A coreless toy motor needs its pinion. The shaft is 0.8 mm, knurled, and stands 3 mm out of the motor's face; a 2.2 mm nose round it is 0.5 mm high. Measured from that face, the driven gear lies between 1.3 and 2.9 mm, and a housing wall begins at 3.8 mm, with a small recess 0.4 mm deep on the axis. The driven gear has 34 teeth of module 0.3, 20° pressure angle and a profile shift of −0.35; its axis is 6.6 mm away. The stage must reduce 3.4 to 1. The motor runs at 9,000 rpm, up to 12,000 without load, and stalls often at 0.32 mN m. The drive is greased and indoors. Once fitted, the pinion is never taken off. We need 100,000 a year at toy cost.

A ratio of 3.4 against 34 teeth means 10 teeth, and 44 teeth of module 0.3 give the 6.6 mm between the axes. So few teeth would be cut thin at the root, so I shift the profile by +0.35, which the gear's −0.35 balances.

The load is light: 0.32 mN m at a pitch radius of 1.5 mm is 0.21 N on a tooth. Acetal bears that, runs quietly in grease and can be moulded, which is far cheaper here than cutting brass.

The pinion is 2.6 mm long, from 1.0 to 3.6 mm off the motor's face, and so overlaps the gear by 0.3 mm or more at each end. Its bore is 0.77 mm for a press fit on the knurl, with a small lead-in, and leaves 0.8 mm of wall under the teeth. It is blind and 2.0 mm deep: the shaft meets its floor, and that sets the position without a gauge. The gate sits on the closed end, opposite the recess.

The part in build123d (millimetres):

```python
"""Motor pinion. Pressed on until the shaft meets the floor of its bore. z runs along the shaft, away from the motor, whose face lies at z = 4.4."""

import math
from collections import namedtuple
from build123d import *

PRESSED = 0.03
LEAD_IN = 0.3
Teeth = namedtuple("Teeth", "count shift addendum thinned")
MODULE, DEDENDUM, PRESSURE = 0.3, 1.3, math.radians(20)
PINION = Teeth(10, 0.35, 1, 0.02)
MOTOR_SHAFT_D = 0.8
MOTOR_SHAFT = 3
MOTOR_X = 4.4
PINION_X = (5.4, 8)


def polar(centre, radius, angle):
    return centre[0] + radius * math.cos(math.radians(angle)), centre[1] + radius * math.sin(math.radians(angle))


def involute(angle):
    return math.tan(angle) - angle


def tip_radius(gear):
    return MODULE * (gear.count / 2 + gear.shift + gear.addendum)


def outline(points):
    """A polygon; a third number rounds that corner."""
    spots, corners = [Vector(*p[:2]) for p in points], []
    for k, (p, at) in enumerate(zip(points, spots)):
        back, on = ((spots[n % len(spots)] - at).normalized() for n in (k - 1, k + 1))
        r, angle = p[2] if len(p) > 2 else 0, math.radians(back.get_angle(on)) / 2
        run = r / math.tan(angle)
        corners.append([at + back * run, at + (back + on).normalized() * (r / math.sin(angle) - r), at + on * run] if r else [at])
    with BuildSketch() as sketch:
        with BuildLine():
            for this, after in zip(corners, corners[1:] + corners[:1]):
                if len(this) > 1:
                    ThreePointArc(*this)
                Line(this[-1], after[0])
        make_face()
    return sketch.face()


def pulled(face, way, draft):
    way = Vector(way)
    face = face if face.normal_at().dot(way) > 0 else -face
    return Solid.extrude_taper(face, way, draft) if draft else Solid.extrude(face, way)


def along_z(face, z0, z1, draft=0):
    return pulled(Plane.XY.offset(z0) * face, (0, 0, z1 - z0), draft)


def turned(points, axis=Axis.Z):
    """A revolve of (radius, height) points about an axis."""
    plane = Plane(axis.position, z_dir=axis.direction)
    return plane * Solid.revolve(Plane.XZ * outline(points), 360, Axis.Z)


def led_in(d, deep, axis, lead=LEAD_IN):
    """A hole along an axis, with a lead-in where the axis starts."""
    return turned([(0, 0), (d / 2 + lead, 0), (d / 2, lead), (d / 2, deep), (0, deep)], axis)


def teeth(gear, z0, z1):
    """Involute teeth."""
    count, pitch = gear.count, MODULE * gear.count / 2
    base, tip, root = pitch * math.cos(PRESSURE), tip_radius(gear), pitch - MODULE * (DEDENDUM - gear.shift)

    def half_angle(r):
        thick = math.pi / 2 + 2 * gear.shift * math.tan(PRESSURE) - gear.thinned / MODULE
        return math.degrees(thick / count + involute(PRESSURE) - involute(math.acos(base / max(r, base))))

    start = base if base > root + 0.05 else root
    with BuildSketch() as sketch:
        with BuildLine():
            for k in range(count):
                middle = 360 * k / count
                for way in (-1, 1):
                    ThreePointArc(*(polar((0, 0), r, middle + way * half_angle(r)) for r in (start, (start + tip) / 2, tip)))
                    if start > root:
                        Line(*(polar((0, 0), r, middle + way * half_angle(r)) for r in (root, start)))
                Line(*(polar((0, 0), tip, middle + way * half_angle(tip)) for way in (-1, 1)))
                Line(polar((0, 0), root, middle + half_angle(root)), polar((0, 0), root, middle + 360 / count - half_angle(root)))
        make_face()
    return along_z(sketch.face(), z0, z1)


with BuildPart() as pinion:
    add(teeth(PINION, *PINION_X))
    add(led_in(MOTOR_SHAFT_D - PRESSED, MOTOR_X + MOTOR_SHAFT - PINION_X[0], Axis((0, 0, PINION_X[0]), (0, 0, 1)), 0.2), mode=Mode.SUBTRACT)

result = pinion.part
```
